Job: close the underside of a wheeled medical console, so that no hand reaches the mains and pulse circuits above. Datum: console centre, underside of the chassis, which is 190 mm over the floor. Sizes in mm.

- Four M5 stand-offs hang 90 down at x ±120, y −205 and 185.
- Castor bosses, 36 across and 35 long, are at x ±222, y −385 and x ±240, y 320. The castors swing within a radius of 105, from about 40 below the chassis.
- Round the chassis runs a skirt, 2.5 thick. The foot of its outer face passes x 0 at y −385 (8 above the datum), ±90 at −388 (4 above), ±148 at −404 (12 below), ±190 at −427 (26 below), ±234 at −250 (level), ±228 at −110 (8 above), ±246 at 200 (15 below), ±280 at 349 (31 below), ±228 at 374 (27 below) and ±130 at 369 (5 below). From its foot the skirt leans inward by 2 to 3 for every 10 that it rises, and a small lip turns outward. The gap to it should be under 10, except at the castors.
- At least 80 of floor clearance.
- Flame-retardant; no load but its own weight and knocks.
- 200 a year.

The part is a wide, shallow tub with a flange, and it lies beside mains circuits. I thermoform it in flame-retardant ABS, 2.5 mm thick after the draw; the tub stretches to 1.65 times its plan area, so the sheet starts at about 4 mm. A router trims the flange, so its odd outline costs no tooling.

The tub is 368 mm wide and 573 mm long, with plan corners of 80 and 90 mm. These big corners keep its walls at least 11 mm from the swinging castors. It is 92.5 mm deep, so its floor lies on the 90 mm stand-offs and stays 97.5 mm over the ground. The walls have 3° of draft, and the floor's edge is rounded to 20 mm.

The flange lies 0.3 mm under the chassis and follows the skirt a few millimetres inside it; the gap is to be checked on the first set. At each castor it is notched 26 mm from the axis, which clears the boss by 8 mm. A 5 mm radius joins flange and tub.

CAD program (FreeCAD, mm):

```python
"""Belly pan, drawn upside down: z = 0 is the underside of the chassis, and z points to the floor."""

import FreeCAD as App
import Part
from FreeCAD import Vector
import math

Z = Vector(0, 0, 1)
SIDES = (-1, 1)
CLEAR = {3: 3.4, 4: 4.5, 5: 5.5, 6: 6.6, 8: 9, 10: 11, 12: 13.5}
DRAFT = 3  # of thermoformed covers
SKIRT = 10  # a formed sheet runs on past its trimmed rim
SEAM = 0.3
PAN_WALL = 2.5


def lean(height, angle=DRAFT):
    return height * math.tan(math.radians(angle))


def both_sides(half):
    """The corners of a symmetric outline from those of its +x half."""
    return [*half, *[(-c[0], *c[1:]) for c in reversed(half) if c[0]]]


def outline(corners, inset=0, z=0):
    """A closed outline at height z through counterclockwise (x, y, radius) corners, moved inward by inset."""
    points = [Vector(x, y, z) for x, y, _ in corners]
    arcs = []
    for k, corner in enumerate(corners):
        u = (points[k] - points[k - 1]).normalize()
        v = (points[(k + 1) % len(points)] - points[k]).normalize()
        a, b = Z.cross(u), Z.cross(v)
        point = points[k] + (a + b) * (inset / (1 + a.dot(b)))
        radius = corner[2] - inset * math.copysign(1, u.cross(v).z)
        half_turn = u.getAngle(v) / 2
        reach = radius * math.tan(half_turn)
        middle = point + (v - u).normalize() * (radius / math.cos(half_turn) - radius)
        arcs.append((point - u * reach, middle, point + v * reach))
    edges = []
    for k, arc in enumerate(arcs):
        edges.append(Part.LineSegment(arcs[k - 1][2], arc[0]).toShape())
        edges.append(Part.Arc(*arc).toShape())
    return Part.Wire(edges)


def edges_at(shape, z):
    """The edges that lie at height z."""
    return [e for e in shape.Edges if all(abs(v.Z - z) < 1e-3 for v in e.Vertexes)]


def tub(corners, depth, edge, inset):
    """The drafted body of a formed cover with its rim on z = 0, inset under its skin."""
    top = depth - inset
    body = Part.makeLoft([
        outline(corners, inset - lean(SKIRT), -SKIRT),
        outline(corners, inset + lean(top), top),
    ], True, True)
    return body.makeFillet(edge - inset, edges_at(body, top))


CASTOR_AT = [(s * x, y) for x, y in ((222, -385), (240, 320)) for s in SIDES]
PAN_POSTS, PAN_POST = [(s * 120, y) for s in SIDES for y in (-205, 185)], 90
PAN_ROOT, BOSS_WAY = 5, 26  # the radius at the flange's root, and how far the flange keeps from each castor's axis


def pan_flange():
    (fx, fy), (rx, ry), way = CASTOR_AT[1], CASTOR_AT[3], BOSS_WAY
    front = [(115, -382, 150), (160, -397, 100), (fx - way, -415, 3), (fx - way, fy + way, 20), (250, fy + way, 3), (225, -265, 200)]
    rear = [(225, 65, 500), (233, 212, 150), (268, ry - way, 3), (rx - way, ry - way, 20), (rx - way, ry + way, 20), (262, ry + way, 3), (238, 361, 20)]
    return Part.Face(outline(both_sides(front + rear)))


def belly_body(inset):
    """The tub on a flat sheet, from which the flange is trimmed."""
    flange = pan_flange().BoundBox
    top = SEAM + PAN_WALL - inset
    sheet = Part.makeBox(
        flange.XLength + 2 * SKIRT, flange.YLength + 2 * SKIRT, top + SKIRT + 1,
        Vector(flange.XMin - SKIRT, flange.YMin - SKIRT, -SKIRT - 1))
    body = tub(both_sides([(184, -305, 80), (184, 268, 90)]), PAN_POST + PAN_WALL, 20, inset)
    body = sheet.fuse(body).removeSplitter()
    # the foot of the tub, without the rim of the sheet
    root = [e for e in edges_at(body, top)
            if abs(e.CenterOfMass.x) < 200 and abs(e.CenterOfMass.y) < 310]
    return body.makeFillet(PAN_ROOT + inset, root)


pan = belly_body(0).common(pan_flange().extrude(Vector(0, 0, 2 * PAN_POST)))
pan = pan.cut(belly_body(PAN_WALL))
for x, y in PAN_POSTS:
    pan = pan.cut(Part.makeCylinder(CLEAR[5] / 2, 8, Vector(x, y, PAN_POST - 3)))

result = pan
Part.show(result)
```
